This is the base of a 2U, 19-inch storage server; 20,000 are needed a year. Measure x from the centre, y back from the rack posts' face and z up from the underside. The posts stand 450 mm apart, with M5 captive-screw ferrules (6.4 mm holes) at x ±232.55, z 21.2, and front ears are screwed on from behind at x ±233.5, z 9 and x ±237.2, z 71.7. Each side carries a drawer slide on 3 mm rivets at y 20, 187 and 354, z 36.5 and 72.5, with 215 N on its front end, and cover pins at y 400, 590 and 770, z 78. The drawers pass 1.6 mm above the underside, their staked heads 1.25 mm at x 0 and ±107. Behind them a circuit board lies at z 6 on M3 standoffs at x −123.5, 42 and 207.5, y 469, 552, 635 and 765.

Each wall also takes an M4 screw that stops the slide, at y 160, z 54.5, and an M3 standoff as keeper for the drawers' release lever, at y 8, z 7.5. Each ear's ribbon cable, 5.5 x 0.3 mm, runs back along the outside of the wall at z 50 and comes in at y 392. A badge is screwed down with M3 at x −234, y −10, on a seat at z 80. More 3 mm rivets hold a fan wall at y 432.5, x −148, −16, 50 and 182; a power-supply cage at x −138.2, y 645, 715 and 785; and a rear panel at y 805.5, on the floor at x −115, 20 and 195 and on the wall at x 224 at z 15 and 58. Tabs of the cage enter the floor at x −220.1, y 680 and 770, and those of an air shroud at x −133 and 217, y 490 and 600.

One U of 1 mm galvanised steel, stamped and folded, gives floor, both walls and the rack flanges without a joint. At 448 mm wide it leaves 1 mm to each post, so the slide rivets are countersunk and only the ears' ribbons, 0.3 mm thick, lie outside the walls.

The flanges fold outward at the front to x ±241. The ear screws are countersunk in their rear faces, so the flanges lie flat on the posts. The U starts 1.5 mm behind the post face, which leaves the flange bends free.

Standoffs and cover pins are pressed into 4.2 mm holes, which needs no welding. Eight raised pads, 40 x 150 mm, stiffen the front floor. They are only 0.4 mm high, because the drawers pass 0.6 mm above the sheet. Under the board there is more room, so six ribs there rise 1.5 mm and stay 3.5 mm below it.

CAD program (CadQuery, mm):

```python
"""Tub."""

from math import radians, tan
import cadquery as cq

T, R = 1, 1  # sheet and inner bend radius
BREAK, RELIEF = 0.2, 0.5  # chamfer on the cut edges that hands meet; from a cut edge to the bend of a flange beside it
HEIGHT, HALF, DEPTH = 86.8, 224, 810
EAR_OUT = 241
RACK_X = 232.55
RACK_Z = 21.2
FERRULE = 6.4
EAR_SCREWS = [(233.5, 9), (237.2, 71.7)]
RIBBON_Z = (46, 54)
RIBBON_IN = 392
BADGE_SCREW, BADGE_TAB = (-234, -10), 80
COVER_PINS, COVER_PIN_Z = (400, 590, 770), 78
REAR_Y = 800
COLUMN = 107
SLIDE_Z = 54.5
OUTER_RIVETS = [(y, z) for y in (20, 187, 354) for z in (-18, 18)]
STOP_SCREW_Y = 160
KEEPER = (8, 7.5)
FANS = [-148 + 66 * k for k in range(6)]
FAN_D = 38
FAN_Y = 413.5
BOARD_SCREWS = [(x, y) for x in (-123.5, 42, 207.5) for y in (469, 552, 635, 765)]
CPUS = (-42, 126)
SHROUD_X = (-134, 218)
SHROUD_TABS = [(x, y) for x in (SHROUD_X[0] + 1, SHROUD_X[1] - 1) for y in (490, 600)]
PSU_X = -182.4
CAGE_X = (PSU_X - 37.2, PSU_X + 37.2)
CAGE_TABS = (680, 770)
SIDES = (-1, 1)


def rack_flange(side, bottom, top):
    return (
        cq.Workplane("XY", origin=(0, 0, bottom))
        .moveTo(side * (HALF - T), 10)
        .lineTo(side * (HALF - T), R)
        .tangentArcPoint((side * (R + T), -(R + T)))
        .lineTo(side * EAR_OUT, -T)
        .lineTo(side * EAR_OUT, 0)
        .lineTo(side * (HALF + R), 0)
        .tangentArcPoint((-side * R, R))
        .lineTo(side * HALF, 10)
        .close()
        .extrude(top - bottom)
    )


def emboss(body, points, l, w, h, r):
    """A flat top of l x w, walls at 45 degrees."""
    foot = cq.Sketch().rect(l + 2 * h, w + 2 * h).vertices().fillet(r + h)
    top = cq.Sketch().rect(l, w).vertices().fillet(r)
    mound = cq.Workplane("XY").placeSketch(foot, top.moved(cq.Location((0, 0, h)))).loft(ruled=True).val()
    mounds = cq.Workplane("XY").pushPoints(points).eachpoint(lambda loc: mound.moved(loc), True)
    return body.union(mounds.translate((0, 0, T))).cut(mounds)


def countersink(body, points, hole=3.1):
    """120 degrees, 0.6 deep."""
    return body.pushPoints(points).cskHole(hole, hole + 2 * 0.6 * tan(radians(60)), 120, T)


# floor and walls
tub = (
    cq.Workplane("XZ", origin=(0, DEPTH, 0))
    .moveTo(-HALF, HEIGHT)
    .lineTo(-HALF, R + T)
    .tangentArcPoint((R + T, -(R + T)))
    .lineTo(HALF - R - T, 0)
    .tangentArcPoint((R + T, R + T))
    .lineTo(HALF, HEIGHT)
    .lineTo(HALF - T, HEIGHT)
    .lineTo(HALF - T, R + T)
    .tangentArcPoint((-R, -R))
    .lineTo(-HALF + R + T, T)
    .tangentArcPoint((-R, R))
    .lineTo(-HALF + T, HEIGHT)
    .close()
    .extrude(DEPTH - R - RELIEF)
)

for side, top in ((-1, BADGE_TAB - 3), (1, HEIGHT)):  # rack flanges
    tub = tub.union(rack_flange(side, 4, RIBBON_Z[0])).union(rack_flange(side, RIBBON_Z[1], top))

badge_tab = (
    cq.Workplane("YZ", origin=(BADGE_SCREW[0], 0, 0))
    .moveTo(-T, 74)
    .lineTo(-T, BADGE_TAB - T - R)
    .tangentArcPoint((-R, R))
    .lineTo(-15, BADGE_TAB - T)
    .lineTo(-15, BADGE_TAB)
    .lineTo(-R - T, BADGE_TAB)
    .tangentArcPoint((R + T, -(R + T)))
    .lineTo(0, 74)
    .close()
    .extrude(9 / 2, both=True)
)
tub = tub.union(badge_tab)

# where the ribbons come in
ribbon = cq.Workplane("XY").box(2 * HALF, 6, RIBBON_Z[1] - RIBBON_Z[0]).edges("|X").fillet(1)
tub = tub.cut(ribbon.translate((0, RIBBON_IN, sum(RIBBON_Z) / 2)))

# Breaks the cut edges on both faces of the sheet. Seats of fasteners are cut afterwards and stay square.
cut, broad = [], []
for face in tub.faces().vals():
    narrow = 2 * face.Area() < T * sum(edge.Length() for edge in face.Edges())
    (cut if narrow else broad).extend(face.Edges())
rims = [
    edge
    for edge in tub.edges().vals()
    if any(edge.isSame(other) for other in cut) and any(edge.isSame(other) for other in broad)
]
tub = tub.newObject(rims).chamfer(BREAK)

# ears
tub = (
    tub.copyWorkplane(cq.Workplane("ZX"))
    .pushPoints([(RACK_Z, side * RACK_X) for side in SIDES])
    .hole(FERRULE, T)
)
tub = countersink(tub, [(z, side * x) for side in SIDES for x, z in EAR_SCREWS])

# walls, from outside
for side in SIDES:
    wall = cq.Workplane(cq.Plane(origin=(side * HALF, 0, 0), xDir=(0, 1, 0), normal=(side, 0, 0)))
    pins = [KEEPER] + [(y, COVER_PIN_Z) for y in COVER_PINS]
    tub = tub.copyWorkplane(wall).pushPoints([(y, side * z) for y, z in pins]).hole(4.2, T)
    tub = countersink(tub, [(y, side * (SLIDE_Z + z)) for y, z in OUTER_RIVETS])
    tub = countersink(tub, [(STOP_SCREW_Y, side * SLIDE_Z)], 4.1)
tub = countersink(
    tub.copyWorkplane(cq.Workplane("YZ", origin=(HALF, 0, 0))),
    [(REAR_Y + 5.5, z) for z in (15, 58)],
)

# floor
tub = (
    tub.copyWorkplane(cq.Workplane("XY"))
    .pushPoints(BOARD_SCREWS)
    .circle(4.2 / 2)
    .cutBlind(T)
    .pushPoints([(CAGE_X[0] - T / 2, y) for y in CAGE_TABS])
    .rect(1.3, 10.3)
    .cutBlind(T)
    .pushPoints(SHROUD_TABS)
    .rect(2.4, 8.4)
    .cutBlind(T)
)
floor_screws = (
    [(x, FAN_Y + FAN_D / 2) for x in (FANS[0], *FANS[2:4], FANS[5])]
    + [(CAGE_X[1] + 7, y) for y in (645, 715, 785)]
    + [(x, REAR_Y + 5.5) for x in (-115, 20, 195)]
)
underside = cq.Workplane(cq.Plane(origin=(0, 0, 0), xDir=(1, 0, 0), normal=(0, 0, -1)))
tub = countersink(tub.copyWorkplane(underside), [(x, -y) for x, y in floor_screws])

# tapped collar under the badge tab
collar = cq.Workplane("XY", origin=(*BADGE_SCREW, BADGE_TAB - T)).circle((3 + T) / 2).extrude(-1.1)
tub = (
    tub.union(collar)
    .copyWorkplane(cq.Workplane("XY", origin=(0, 0, BADGE_TAB)))
    .pushPoints([BADGE_SCREW])
    .hole(3, T + 1.1)
)

tub = emboss(tub, [((i - 1.5) * COLUMN, y) for i in range(4) for y in (105, 275)], 40, 150, 0.4, 8)  # floor ribs
tub = emboss(tub, [(x, y) for x in CPUS for y in (520, 580, 700)], 130, 14, 1.5, 6)

result = tub
```
